A servo moves each control flap of a small aircraft through a rod. This lever stands on the flap's lower face and takes the rod's end.

- Datum: on the flap's lower face, straight under the hinge axis; x aft, z up into the flap.
- The rod's pin, 1.5 mm across, sits at x 10, z -9. Its fork has a slot 2.3 mm wide, and the lever must swing in it.
- The flap offers a slot 2.2 mm wide, from x 7.8 to 24.2 and 6.1 mm deep.
- The servo stalls at 1 N m on a 13.5 mm arm. That is 74 N with the arm square to the rod; with an aileron fully down the two stand at 54°, so the rod pushes or pulls with up to 92 N.
- Rain, sun, 0 to 40 °C; slack at the pin shows up as flutter.
- 480 a year, for four flaps on each aircraft.

Both the fork and the slot ask for a flat plate 2 mm thick. I mill it from phenolic laminate, which is stiffer than printed nylon and does not corrode. A laser would char the resin and give off phenol and formaldehyde. The pin's hole is drilled small and reamed to 1.53 mm. At 1.6 mm it would be too loose: 0.1 mm of slack on the 1.5 mm pin, some 16 mm below the hinge axis on the tail, would leave the flap free by about 0.4°. With 0.03 mm that is about 0.1°.

At 92 N the pin bears on 1.5 x 2 mm with 31 MPa. About 2.4 mm of material stays round the hole towards the front and the bottom edge.

The foot fills the flap's slot, 16 mm long and 6 deep, and is glued on both faces. The pin is 9 mm below the flap, so the bending there is 92 × 9 = 830 N mm. On a section 16 mm long and 2 thick that gives 10 MPa. The rear edge slopes from the foot down to the pin, which keeps that length where the bending is highest. The lower corners are rounded to 3 mm.

The model, in build123d:

```python
"""Horn."""

from build123d import *

LEVER_THICK = 2
CLEVIS_PIN = 1.5
REAMED = 0.03  # play in a reamed hole
HORN_PIN, HORN_FOOT = (10, -9), (8, 24, 6)
CUT = Mode.SUBTRACT

(x0, x1, deep), (x, z) = HORN_FOOT, HORN_PIN
with BuildPart() as horn:
    with BuildSketch(Plane.XZ) as side:
        Polygon((x0, deep), (x0, -1), (x - 3.2, z + 2), (x - 3.2, z - 3.2), (x + 5, z - 3.2), (x1, 0), (x1, deep), align=None)
        fillet(side.vertices().group_by(Axis.Y)[0], 3)
        with Locations(HORN_PIN):
            Circle((CLEVIS_PIN + REAMED) / 2, mode=CUT)
    extrude(amount=LEVER_THICK / 2, both=True)

result = horn.part
```
